The barrel-shaped head of a toy robot needs a closed panel on its upper rear side, spanning from one end ring to the other.

Datum: the panel's centre, on the line through its two fixings. These lie at x = ±48 mm. At each, a 4.75 mm axle runs along y through a gap of 8.2 mm between two ring pieces. Behind the panel, rollers 14.8 mm across sit on rods at y = ±16 mm and z = 0, from x = ±9 to ±23 mm, and balls 10 mm across sit on the same rods at x = ±40 mm. Two beams cross underneath between x = ±28 and ±36 mm, with their tops at z = 3.7 mm. Under each fixing a hose 7 mm across passes along y, with its top at z = -4.5 mm. Outward, nothing is in the way, and the face should bulge like a barrel.

When a child snatches the robot up by its head, about 5 N bears on the panel's middle. 50,000 a year.

A flat panel at the fixings' height would run into the rollers, so the face bows outward on a radius of 157 mm and stands 11.2 mm high in the middle. That gives the barrel shape and allows a width of 23.2 mm, with 0.6 mm left to the rollers and about 0.4 mm to the balls.

It is an ABS moulding with a 1.5 mm skin and side skirts 2.8 mm deep. The skirts still pass about 0.5 mm over the crossing beams. Taken as a straight beam, 5 N on 96 mm gives 120 N mm; on a section modulus of 7 mm³ that is 17 MPa, which ABS bears.

At each end a tongue 7.8 mm wide runs down to an eye with a 4.9 mm hole, and fits the 8.2 mm gap. The eye is 8 mm across, which leaves 0.5 mm to the hose under it. A small blind pocket is sunk in the top of each tongue, and six low ribs cross the hollow. The mould parts along the skirts and down to the eyes, where two slides form the holes.

The part in build123d (millimetres):

```python
"""Plain panel."""

import math
from functools import cache
from build123d import *

U = 8
THICK, WIDE = 7.8, 7.4  # a beam along and across its holes
HOLE = 4.9
CBORE, CBORE_AT = 6.1, 3.1  # counterbore, and its floor from the beam's middle
CORE_DRAFT = 0.55
RECESS = 0.5  # the ribs stand so far out under the skin
PLAY = 0.1  # each piece stands so far inside its grid cell
DRAFT = 1
SKIN = 1.4  # wall of panels
RING_X = 6 * U
BOW_RISE, BOW_HALF, BOW_W, BOW_SKIRT = 11.2, 41.3, 23.2, 2.8
BOW_R = (RING_X**2 + (BOW_RISE - WIDE / 2) ** 2) / (2 * (BOW_RISE - WIDE / 2))
VENTS, VENT_W, VENT_L = (20, 26, 32), 3.2, 13
BOW_WINDOW = 43, 3, 3.6  # place, length and width of the blind pocket beside each eye
BOW_BLEND = 1.5  # between a panel's end and its tongue
CUT = Mode.SUBTRACT
ALONG_Y = Rot(-90, 0, 0)


@cache
def pin_core(mouth, land):
    """Half of a pin hole, from its middle along +z, with or without a counterbore."""
    r, end, lean = HOLE / 2, U / 2 + PLAY, math.tan(math.radians(CORE_DRAFT))
    with BuildPart() as core:
        with BuildSketch(Plane.XZ):
            Polygon((0, 0), (r, 0), *([(r, land / 2)] if land else []), *([(r + lean * (CBORE_AT - land / 2), CBORE_AT), (CBORE / 2, CBORE_AT), (CBORE / 2 + 2 * lean, end)] if mouth else [(r, end)]), (0, end), align=None)
        revolve(axis=Axis.Z)
    return core.part


def pin_holes(*places, mouths=(True, True), land=0):
    """Pin holes along each place's z; mouths: whether the upper and the lower end is counterbored."""
    with Locations(*places):
        add(pin_core(mouths[0], land), mode=CUT)
        add(pin_core(mouths[1], land), rotation=(180, 0, 0), mode=CUT)


def prism(sketch, start, end, taper=DRAFT, mode=Mode.ADD):
    """A sketch drawn from one height to another, narrowing on the way."""
    extrude(Pos(0, 0, start) * sketch, abs(end - start), dir=(0, 0, 1 if end > start else -1), taper=taper, mode=mode)


def patch(x0, x1, y0, y1, corner=0):
    with BuildSketch() as sketch:
        with Locations(((x0 + x1) / 2, (y0 + y1) / 2)):
            RectangleRounded(abs(x1 - x0), abs(y1 - y0), corner) if corner else Rectangle(abs(x1 - x0), abs(y1 - y0))
    return sketch.sketch


def bow(below, half=RING_X):
    """Three points of the bowed panel's arc, so far under its face."""
    radius, centre = BOW_R - below, BOW_RISE - BOW_R
    return [(x, centre + math.sqrt(radius**2 - x**2)) for x in (-half, 0, half)]


def bow_band(upper, lower, half):
    with BuildSketch(Plane.XZ) as band:
        with BuildLine():
            top, bottom = bow(upper, half), bow(lower, half)
            ThreePointArc(*top)
            ThreePointArc(*bottom)
            Line(top[0], bottom[0])
            Line(top[2], bottom[2])
        make_face()
    return band.sketch


vents = ()

with BuildPart() as part:
    extrude(bow_band(0, BOW_SKIRT, BOW_HALF + BOW_BLEND + 0.2), BOW_W, both=True)
    with BuildSketch() as plan:
        Rectangle(2 * RING_X, THICK - 3 * PLAY)
        RectangleRounded(2 * BOW_HALF, BOW_W, 1)
        fillet([corner for corner in plan.vertices() if abs(corner.X) < RING_X - 1 and abs(corner.Y) < THICK / 2], BOW_BLEND)
    extrude(amount=2 * U, mode=Mode.INTERSECT)
    with BuildPart():  # a tongue to each eye
        with BuildSketch(Plane.XZ):
            with BuildLine():
                root = BOW_HALF - 1
                ThreePointArc(bow(0.05, root)[2], bow(0.05, RING_X - U / 2)[2], bow(0.05)[2])
                Polyline(bow(0.05)[2], (RING_X, 0), (RING_X - 2.6, -2.6), bow(BOW_SKIRT - 0.05, root)[2], bow(0.05, root)[2])
            make_face()
            with Locations((RING_X, 0)):
                Circle(U / 2)
            mirror(about=Plane.YZ)
        extrude(amount=U, both=True)
        extrude(patch(-2 * RING_X, 2 * RING_X, -THICK / 2, THICK / 2), U, both=True, taper=DRAFT, mode=Mode.INTERSECT)
    extrude(bow_band(SKIN + 0.1, U, BOW_HALF - SKIN), BOW_W / 2 - SKIN, both=True, mode=CUT)
    with BuildPart():  # low ribs across the hollow; this panel has no vents
        with BuildSketch():
            with Locations(*[(side * x, 0) for x in VENTS for side in (1, -1)]):
                Rectangle(VENT_W, BOW_W - SKIN)
        extrude(amount=2 * U)
        extrude(bow_band(SKIN / 2, SKIN + 0.1 + RECESS, BOW_HALF), BOW_W / 2, both=True, mode=Mode.INTERSECT)
    if vents:
        with BuildPart(mode=CUT):
            with BuildSketch():
                with Locations(*[(side * x, 0) for x in vents for side in (1, -1)]):
                    RectangleRounded(VENT_W, VENT_L, 0.5)
            extrude(amount=2 * U)
            extrude(bow_band(-1, RECESS, BOW_HALF), BOW_W / 2, both=True, mode=Mode.INTERSECT)
    at, length, width = BOW_WINDOW
    for side in (1, -1):
        prism(patch(side * (at - length / 2), side * (at + length / 2), -width / 2, width / 2), U, 2.6, DRAFT, CUT)
    pin_holes(*[Pos(x, 0, 0) * ALONG_Y for x in (-RING_X, RING_X)])

result = part.part
```
